This is the closing disc of a water valve. It turns 90 degrees in a rubber liner with a 54 mm bore. The rubber seals when squeezed by 0.8 to 1.4 mm on the diameter. Where the stem passes, the liner has flat pads 25.1 mm above and below the pipe's axis, to be squeezed by about 0.9 mm each.

The stem goes in from above after the disc is in place. Measured from the pipe's axis, it is 13.96 mm round from 3.5 mm upward. From +2.5 to -14 mm it is a 10.92 mm square with corners on a 13.6 mm circle. Below that it is 9.96 mm round. The disc must be free to centre itself along the stem.

Line pressure is 16 bar at up to 85 °C, and the drive can stall with 35 Nm. We need 3,000 a year.

The disc stands in water and rubs on rubber, so it is 316 stainless, investment cast, with the rim ground and the edge polished.

Rim and hub corners belong to one 55.2 mm sphere, 1.2 mm over the liner's bore. The edge is rounded 1.5 mm so that it wedges the rubber aside instead of cutting it. The hub is cut flat 26 mm from the axis, which squeezes each pad by 0.9 mm.

The 11 mm square hole ends inside the hub. Both sealing ends then have round bores, 14 and 10 mm, and the disc can slide on the stem to find its centre. The round bore runs on below the square to leave room for broaching chips.

The plate thins from 10 mm at the middle to about 5 mm at the rim. Water on one wing bends it with 7.4 Nm; over 205 mm³, taken at rim thickness, that is 36 MPa.

CAD program (CadQuery, mm):

```python
"""Disc."""

import math
import cadquery as cq

BORE_R = 27
SQUEEZE = 0.6
DISC_R, HUB_D, HUB_END = BORE_R + SQUEEZE, 21, 26
RIM_HALF, DISC_HALF, EDGE_R, HUB_SINK = 2.1, 5, 1.5, 0.4
STEM_D = 14
FOOT_D = 10
SQUARE = 11
DRIVE_D, DRIVE_TOP, DRIVE_END, DISC_PILOT, DISC_PILOT_END = 13.6, 2, -15, 11.3, -17.5  # the square ends inside the hub, so both sealing faces have round bores


def turned(points):
    """A profile in the XY plane, revolved about the y axis."""
    return cq.Workplane("XY").polyline(points).close().revolve(360, (0, 0), (0, 1))


def drilled(d, depth):
    """The room that a 118 degree drill leaves, from y = 0 downward."""
    return turned([(0, 0), (0, -depth - 0.3 * d), (d / 2, -depth), (d / 2, 0)])


def mouth(d, size):
    """The 45 degree chamfer of a hole that runs from y = 0 downward."""
    depth = size + 0.1
    return turned([(0, 0), (0, -depth), (d / 2 - 0.1, -depth), (d / 2 + size, 0)])


def broach_square(across, corners):
    """A square whose corners are cut back to clear a shaft of that diameter."""
    a, b = across / 2, round(math.sqrt((corners / 2 + 0.15) ** 2 - (across / 2) ** 2), 2)
    return [(a, -b), (a, b), (b, a), (-b, a), (-a, b), (-a, -b), (-b, -a), (b, -a)]


def disc_casting(rim=0, ends=0):
    """Rim and hub are cut to one sphere, whose edge is rounded all the way, so that it wedges the rubber aside; the hub's ends are then cut flat."""
    hub, collar, out = HUB_D / 2 - 0.3, HUB_D / 2 + 0.2, DISC_R + 4
    disc = (
        cq.Workplane("XZ")
        .polyline([(0, -DISC_HALF), (out, -RIM_HALF), (out, RIM_HALF), (0, DISC_HALF)])
        .close()
        .revolve(360, (0, 0), (0, 1))
    )
    # the hub, with a collar at each end
    half = [(hub, HUB_END - 7), (collar, HUB_END - 5), (collar, out + 4), (0, out + 4)]
    points = [(r, -y) for r, y in half[::-1]] + half
    section = (
        cq.Sketch()
        .polygon(points + points[:1])
        .vertices(cq.selectors.BoxSelector((-1, -HUB_END, -1), (HUB_D, HUB_END, 1)))
        .fillet(3)
    )
    barrel = cq.Workplane("XY").placeSketch(section).revolve(360, (0, 0), (0, 1))
    return (
        disc.union(barrel)
        # the curves where the hub meets the faces of the disc
        .edges()
        .filter(lambda e: e.geomType() not in ("LINE", "CIRCLE") and abs(e.Center().z) > 1)
        .fillet(1.5)
        .intersect(cq.Workplane("XY").sphere(DISC_R + rim))
        .faces("%SPHERE")
        .edges()
        .filter(lambda e: abs(e.Center().z) > 1)
        .fillet(EDGE_R + rim)
        .intersect(cq.Workplane("XY").box(3 * DISC_R, 2 * (HUB_END + ends), 2 * HUB_D))
    )


disc = disc_casting()

# the stem's end
stem_bore = cq.Workplane("ZX", origin=(0, DRIVE_TOP, 0)).circle(STEM_D / 2).extrude(HUB_END - DRIVE_TOP)
disc = disc.cut(stem_bore)
for tool in (
    drilled(STEM_D - 0.5, HUB_END - DRIVE_TOP + 0.6),
    drilled(DISC_PILOT, HUB_END - DISC_PILOT_END),
    mouth(STEM_D, HUB_SINK),
):
    disc = disc.cut(tool.translate((0, HUB_END, 0)))

# the foot's end
for tool in (drilled(FOOT_D, HUB_END), mouth(FOOT_D, HUB_SINK)):
    disc = disc.cut(tool.rotate((0, 0, 0), (0, 0, 1), 180).translate((0, -HUB_END, 0)))

square = (
    cq.Workplane("ZX", origin=(0, DRIVE_END, 0))
    .polyline(broach_square(SQUARE, DRIVE_D))
    .close()
    .extrude(HUB_END)
)

result = disc.cut(square)
```
